Under each motor of a toy drone sits a board with coloured lamps. Your part turns their light into a glowing ring and also carries the motor.

Datum: the board's top face on the motor's axis, z up. Leave the lamps 1.2 mm of height. The housing around has a well at least 21.75 mm across, and its rim, 24 mm across, is at z = 3.1. The motor's underside belongs at z = 2.3. Its turning bell is 18.5 mm across and starts 2.3 mm above that. The shaft, 2 mm across, turns with the bell and sticks out 0.2 mm below the underside. Three M1.6 screws on a 9 mm circle, at 30°, 150° and 270°, come up through the board and clamp the stack with about 90 N each. A motor lead, 1.4 mm thick, passes down at (0, 8), and the windings need air from below.

The rotor reaches 10,000 rpm. Dry use. Make it for 400,000 a year.

The part has to pass light and stand a permanent clamp load, so I mould it in polycarbonate.

A floor 1.1 mm thick carries the motor. Three pads, 3.9 mm across and 1.2 mm high, stand on the board around the screws and keep the floor off the lamps. Each carries 90 N on 9.4 mm², about 10 MPa, and since the outer wall never lands before them, the load goes straight down through them and the floor doesn't bend.

The outer wall stops 0.2 mm short of the housing's rim, and its top is 1.8 mm above the rim. With its shoulder level with the rim, wall and pads would touch down together, with nothing to spare. The board's thickness can be out by about 0.1 mm and the two mouldings by 0.05 mm each, so the wall could land up to 0.2 mm too early; the screws would then keep the floor bent, which can crack polycarbonate in time. So the shoulder is at z = 3.3, and at worst it just touches the rim as the pads land. At the other extreme the seam is 0.4 mm wide. This visible ring is 2.3 mm thick, with a 0.8 mm radius on top. Its bore widens from 19.4 mm to 19.6 mm at the top, which leaves 0.5 mm around the turning bell. Below the rim it is 21.7 mm across, so it drops into the well without force.

Slots and holes in the floor let air through to the windings, and one of them passes the lead. The 4 mm hole in the middle clears the end of the shaft.

The model, in build123d:

```python
"""Light ring. The board's top face, the brief's datum, lies at z = 58.4 here."""

import math
from build123d import *

WALL = 1.0
THICK = 1.1
POD_R = 12
POD_Z = (49.5, 61.5)
POD_FLOOR = 56.8
RING_TOP = 63.3
RING_BORE = 9.7
LIGHT_T = 0.6
RING_GAP = 1.2
SHOULDER_GAP = 0.2  # above the housing's rim, so that the wall never lands before the pads
MOTOR_PCD = 9
MOTOR_CLEAR = 1.8
LEAD_HOLE = (0, 8)


def sin(degrees):
    return math.sin(math.radians(degrees))


def cos(degrees):
    return math.cos(math.radians(degrees))


LIGHT_Z = POD_FLOOR + WALL
MOTOR_Z = LIGHT_Z + LIGHT_T + RING_GAP + THICK
MOTOR_HOLES = [(MOTOR_PCD / 2 * cos(a), MOTOR_PCD / 2 * sin(a)) for a in (30, 150, 270)]

shoulder, floor, fit = POD_Z[1] + SHOULDER_GAP, MOTOR_Z - THICK, POD_R - 1.15
with BuildPart() as ring:
    with BuildSketch(Plane.XZ):
        with BuildLine():
            Polyline((POD_R - 0.8, RING_TOP), (RING_BORE + 0.1, RING_TOP), (RING_BORE, MOTOR_Z), (2, MOTOR_Z), (2, floor), (fit - 0.05, floor), (fit, shoulder), (POD_R, shoulder), (POD_R, RING_TOP - 0.8))
            RadiusArc((POD_R, RING_TOP - 0.8), (POD_R - 0.8, RING_TOP), -0.8)
        make_face()
    revolve(axis=Axis.Z)
    with Locations(*[(x, y, floor - RING_GAP / 2) for x, y in MOTOR_HOLES]):
        Cylinder(1.95, RING_GAP)
        Hole(MOTOR_CLEAR / 2, 3)
    with BuildSketch(Plane.XY.offset(floor)):  # air for the motor, and the way for its lead
        with PolarLocations(7.9, 2):
            SlotOverall(6.5, 3, rotation=90)
        with PolarLocations(LEAD_HOLE[1] + 0.1, 2, 90):
            SlotOverall(6.5, 2.6, rotation=90)
        with PolarLocations(4.9, 3, 90):
            Circle(1.3)
    extrude(amount=THICK, mode=Mode.SUBTRACT)

result = ring.part
```
